- Backbone of a 2.56 kg table robot, which may be lifted by its head; 10,000 a year.
- Datum: floor z 0, middle x 0, y backward; mm.
- Base: four screws from below at (±52, -28), (±52, 38), seat z 35. The wheel servos end there.
- Power board: underside z 44; screws (±38, 46.5), (±15, 80.5); support (±54.5, 49). Plugs need a 56 x 10 passage at y 40.2.
- Shoulder frame: leans 8° forward; upright screws at (±34, -13.7, 90.6), (±34, 14, 94.5).
- Pan axis, y 8: bearing 37 x 7 from z 129.5, three clamp screws at radius 21, at 24°, 156° and 270° from +x, driven through holes in the neck's plate. Servo 34 x 20 x 26 below, horn face z 122, torque only. Head's lugs: radius 25.6 to 28.6, hanging from the neck's plate at z 140 down to 136.5, from 52° off the front, stopped at ±43°.
- Body shells: screws along y at (±84, 27), gripping y -22 to -19.5; ribs 3.4 apart from z 34.8, ending at y -64 and 79.
- Screws into the frame: thread-forming ST2.9, for the power board ST2.2.
- Inside a fire enclosure.

The frame joins a wide base to a narrow neck, so it is a 3 mm flange with a hollow two-storey tower. The lower storey is 84 x 65 mm and the upper one 45 x 56; the ledge between them leans 8° and carries the shoulders. The tower is open below, so one core forms it and the pan servo goes in the same way.

Glass-filled PA6 in a V0 grade gives stiffness inside the enclosure. At this volume it is injection moulded, parted at the flange. A moulded bore isn't round enough for the bearing, so the 37 mm seat is bored afterwards.

Lifting puts 25 N on three clamp screws, about 8 N each. The servo must take no weight: the roof lies 0.25 mm above it, and its 3 mm shoulder screws stand in 3.2 mm holes.

A tooth 18° wide in front of the bearing meets the head's lugs, and a web backs it. The flange's front and rear ends are tongues for the shells' ribs.

The part in FreeCAD (millimetres):

```python
"""Torso frame."""

import math
import FreeCAD as App
import Part
from FreeCAD import Vector

RIB = 1.5
PLATE = 2.5
STOUT = 3
PLAY = 0.1
DRAFT = 0.6
SMALL_BOSS = 4.4
SMALL_PILOT = 1.7
LARGE_BOSS = 6
LARGE_PILOT = 2.3
LARGE_HOLE = 3.2
STIFF = 1.1  # pilots are this much wider in glass-filled nylon
SERVO_HALF = 10
SERVO_FRONT = 3
SERVO_HOLES = [(x, y) for x in (-7.5, 22.5) for y in (-8, 8)]  # M2, in both faces
HORN_D = 14
BEARINGS = {"6805": (25, 37, 7), "6702": (15, 21, 4), "684": (4, 9, 4)}  # bore, outside, width
SHELL_SCREWS = [(84, -22, 27), (76, -16, 76)]  # x, end of the front boss, z
WHEEL_D = 50
FRAME_POSTS, FRAME_BOSS = [(52, -28), (52, 38)], 12  # once its leads are unplugged, four screws from below free the base, with battery and wheels
FLANGE_Z = WHEEL_D / 2 + SERVO_HALF
FLANGE = [(16, -68), (58, -42), (88, -30), (88, -19.5), (56.5, -19.5), (56.5, 58), (18, 84)]
FLANGE_SLOT, FLANGE_SLOT_Y = (56, 10), 40.2  # passes the battery's XT30, 10.2 x 5.2, and the other plugs from the base
LOWER_TOWER, UPPER_TOWER = (42, -31, 34), (22.5, -26, 30)  # half width, front, back
POWER_BOARD_Z, POWER_HOLES, POWER_REST = 44, [(38, 46.5), (15, 80.5)], (54.5, 49)  # the rest bears the push on an arm's plug
SHOULDER = App.Placement(Vector(0, -20, 121), App.Rotation(Vector(1, 0, 0), 8))
POD_FOOT = 28
SHOULDER_PLATE = -POD_FOOT - SERVO_FRONT  # underside
SHOULDER_SCREWS = [(34, 2), (34, 30)]
NECK_Y = 8
PAN_HORN_Z = 122
PAN_BEARING_Z = 129.5
YOKE_Z = 140
PAN_CLAMPS = [(21 * math.cos(math.radians(a)), 21 * math.sin(math.radians(a))) for a in (24, 156, 270)]  # three washer heads hold the bearing's outer ring down
PAN_SHOULDER, PAN_FLOAT = 3, 0.25  # the pan servo hangs on its horn and floats on four shoulder screws, so its shaft takes only torque
PAN_TOOTH = 9
PAN_STOP_R = (25.6, 28.6)
PAN_ROOF = PAN_HORN_Z - SERVO_FRONT + PAN_FLOAT
FAR = 400


def both(points):
    """The points and their mirror images across x = 0."""
    return [(side * p[0], *p[1:]) for p in points for side in (1, -1)]


def around(half):
    """A closed outline from its half on the +x side."""
    return [*half, *((-x, y) for x, y in reversed(half) if x)]


def span(middle, half):
    return (middle - half, middle + half)


def rod(d, start, end):
    way = end - start
    return Part.makeCylinder(d / 2, way.Length, start, way)


def post(d, root, tip, draft=DRAFT):
    """A drafted boss or core pin, d across at its tip."""
    way = tip - root
    return Part.makeCone(d / 2 + way.Length * math.tan(math.radians(draft)), d / 2, way.Length, root, way)


def pilot(d, mouth, floor):
    """The drafted hole for a thread-forming screw, d across at half its depth."""
    return post(d - (floor - mouth).Length * math.tan(math.radians(0.9)), mouth, floor, 0.9)


def lead_in(d, mouth, inward, size=0.5):
    """The chamfer at the mouth of a seat."""
    return Part.makeCone(d / 2 + size, d / 2 - size, 2 * size, mouth, inward)


def polygon(corners):
    return Part.Face(Part.makePolygon([*corners, corners[0]]))


def hull(root, tip):
    """The solid with flat faces between two outlines of as many corners."""
    sides = [(root[k - 1], root[k], tip[k], tip[k - 1]) for k in range(len(root))]
    return Part.makeSolid(Part.Shell([polygon(corners) for corners in (root, tip, *sides)]))


def rib(x, y, z, draft=DRAFT):
    """A drafted rib or pocket that grows from the first z to the second, with the given sizes at its tip."""
    (x0, x1), (y0, y1), (root, tip) = sorted(x), sorted(y), z

    def outline(level, more):
        return [Vector(x0 - more, y0 - more, level), Vector(x1 + more, y0 - more, level), Vector(x1 + more, y1 + more, level), Vector(x0 - more, y1 + more, level)]

    return hull(outline(root, abs(tip - root) * math.tan(math.radians(draft))), outline(tip, 0))


def slot(length, width, middle, along, way):
    """A round-ended slot, long along a unit vector and as deep as way."""
    half, end = along * ((length - width) / 2), along * (length / 2)
    side = along.cross(way).normalize() * (width / 2)
    edges = [Part.LineSegment(middle - half - side, middle + half - side).toShape(),
             Part.Arc(middle + half - side, middle + end, middle + half + side).toShape(),
             Part.LineSegment(middle + half + side, middle - half + side).toShape(),
             Part.Arc(middle - half + side, middle - end, middle - half - side).toShape()]
    return Part.Face(Part.Wire(edges)).extrude(way)


def tooth(place, radii, angles, length, draft=DRAFT):
    """A stop that grows along the placement's z, between two radii and two angles from its x."""
    (inner, outer), (start, end) = radii, (math.radians(a) for a in angles)
    corners = [Vector(r * math.cos(a), r * math.sin(a), 0) for r, a in ((inner, start), (outer, start), (outer, (start + end) / 2), (outer, end), (inner, end))]
    inset = length * math.tan(math.radians(draft))
    tip = []
    for k, corner in enumerate(corners):
        before = (corner - corners[k - 1]).normalize()
        after = (corners[(k + 1) % len(corners)] - corner).normalize()
        tip.append(corner + (after - before) * (inset / before.cross(after).z) + Vector(0, 0, length))
    return hull([place.multVec(p) for p in corners], [place.multVec(p) for p in tip])


def tower(wall=0.0):
    """The torso frame's two storeys; the ledge between them leans with the shoulders."""
    foot = FLANGE_Z - 1 if wall else FLANGE_Z + 1
    lower, upper = (rib(span(0, half - wall), (front + wall, back - wall), (foot, top)) for (half, front, back), top in ((LOWER_TOWER, 101), (UPPER_TOWER, PAN_ROOF + PLATE - min(wall, PLATE))))
    below = Part.makeBox(2 * FAR, 2 * FAR, SHOULDER_PLATE - wall + FAR, Vector(-FAR, -FAR, -FAR))
    return lower.common(below.transformed(SHOULDER.toMatrix())).fuse(upper).removeSplitter()


def shoulder_screws():
    """Where the four upright screws of the shoulder frame pierce the ledge."""
    return [SHOULDER.multVec(Vector(x, y, SHOULDER_PLATE)) for x, y in both(SHOULDER_SCREWS)]


PAN_SERVO = App.Placement(Vector(0, NECK_Y, PAN_HORN_Z), App.Rotation(Vector(0, 0, 1), -90))
PAN_LEAD = 0.3

bore, outside, width = BEARINGS["6805"]
flange, roof, mouth = FLANGE_Z + STOUT, PAN_ROOF, PAN_BEARING_Z + width
lug_x, lug_y, lug_z = SHELL_SCREWS[0]

frame = polygon([Vector(x, y, FLANGE_Z) for x, y in around(FLANGE)]).extrude(Vector(0, 0, STOUT))
frame = frame.cut(slot(*FLANGE_SLOT, Vector(0, FLANGE_SLOT_Y, FLANGE_Z), Vector(1, 0, 0), Vector(0, 0, STOUT)))
frame = frame.fuse(tower()).removeSplitter()
frame = frame.cut(tower(STOUT))

solids = [post(LARGE_BOSS, p - Vector(0, 0, 1), p - Vector(0, 0, 10)) for p in shoulder_screws()]
solids += [post(d, Vector(x, NECK_Y + y, roof + 1), Vector(x, NECK_Y + y, mouth)) for d, x, y in [(outside + 3.6, 0, 0), *((LARGE_BOSS, x, y) for x, y in PAN_CLAMPS)]]
stop = App.Placement(Vector(0, NECK_Y, roof + 1), App.Rotation(Vector(0, 0, 1), -90))
solids.append(tooth(stop, span(sum(PAN_STOP_R) / 2, STOUT / 2 + 0.15), span(0, PAN_TOOTH + 0.35), YOKE_Z - 0.4 - roof - 1))  # the pan stop, and its web
solids.append(rib(span(0, PLATE / 2), (NECK_Y - PAN_STOP_R[0] - 1, NECK_Y + PAN_CLAMPS[2][1] - 2), (roof + 1, mouth - 0.5)))
solids += [post(d, Vector(x, y, flange - 1), Vector(x, y, POWER_BOARD_Z)) for d, places in ((SMALL_BOSS, POWER_HOLES), (STOUT, [POWER_REST])) for x, y in both(places)]
solids += [post(LARGE_BOSS, Vector(x, y, flange - 1), Vector(x, y, FLANGE_Z + FRAME_BOSS)) for x, y in both(FRAME_POSTS)]
holes = []
for side in (1, -1):
    solids.append(rib(span(side * lug_x, 3.8), (lug_y + 0.05, lug_y + PLATE - 0.15), (FLANGE_Z + 1, lug_z - 4)))
    holes.append(slot(10 + LARGE_HOLE, LARGE_HOLE, Vector(side * lug_x, lug_y - 1, lug_z - 5), Vector(0, 0, 1), Vector(0, 5, 0)))
    solids.append(rib((side * (LOWER_TOWER[0] - 1), side * 80), span(-27.5, RIB / 2), (flange - 1, flange + 6)))
    solids.append(rib(span(side * 14, RIB / 2), (-62, LOWER_TOWER[1] + 1), (flange - 1, flange + 6)))
for solid in solids:
    frame = frame.fuse(solid)
frame = frame.removeSplitter()

holes.append(rod(outside, Vector(0, NECK_Y, PAN_BEARING_Z), Vector(0, NECK_Y, mouth)))  # bored H7 for the 6805
holes.append(post(outside - 3, Vector(0, NECK_Y, PAN_BEARING_Z + 1), Vector(0, NECK_Y, roof + PLATE)))
holes.append(lead_in(outside, Vector(0, NECK_Y, mouth), Vector(0, 0, -1), PAN_LEAD))
holes += [pilot(STIFF * LARGE_PILOT, Vector(x, NECK_Y + y, mouth), Vector(x, NECK_Y + y, mouth - 11)) for x, y in PAN_CLAMPS]
holes += [rod(d, PAN_SERVO.multVec(Vector(x, y, -SERVO_FRONT)), PAN_SERVO.multVec(Vector(x, y, 0))) for d, x, y in [(HORN_D + 3, 0, 0), *((PAN_SHOULDER + 2 * PLAY, x, y) for x, y in SERVO_HOLES)]]
holes += [pilot(STIFF * LARGE_PILOT, p + Vector(0, 0, 1), p - Vector(0, 0, 8.5)) for p in shoulder_screws()]
holes += [pilot(STIFF * SMALL_PILOT, Vector(x, y, POWER_BOARD_Z), Vector(x, y, POWER_BOARD_Z - 7.2)) for x, y in both(POWER_HOLES)]
holes += [pilot(STIFF * LARGE_PILOT, Vector(x, y, FLANGE_Z), Vector(x, y, FLANGE_Z + FRAME_BOSS - 1.2)) for x, y in both(FRAME_POSTS)]
for hole in holes:
    frame = frame.cut(hole)

result = frame.removeSplitter()
Part.show(result)
```
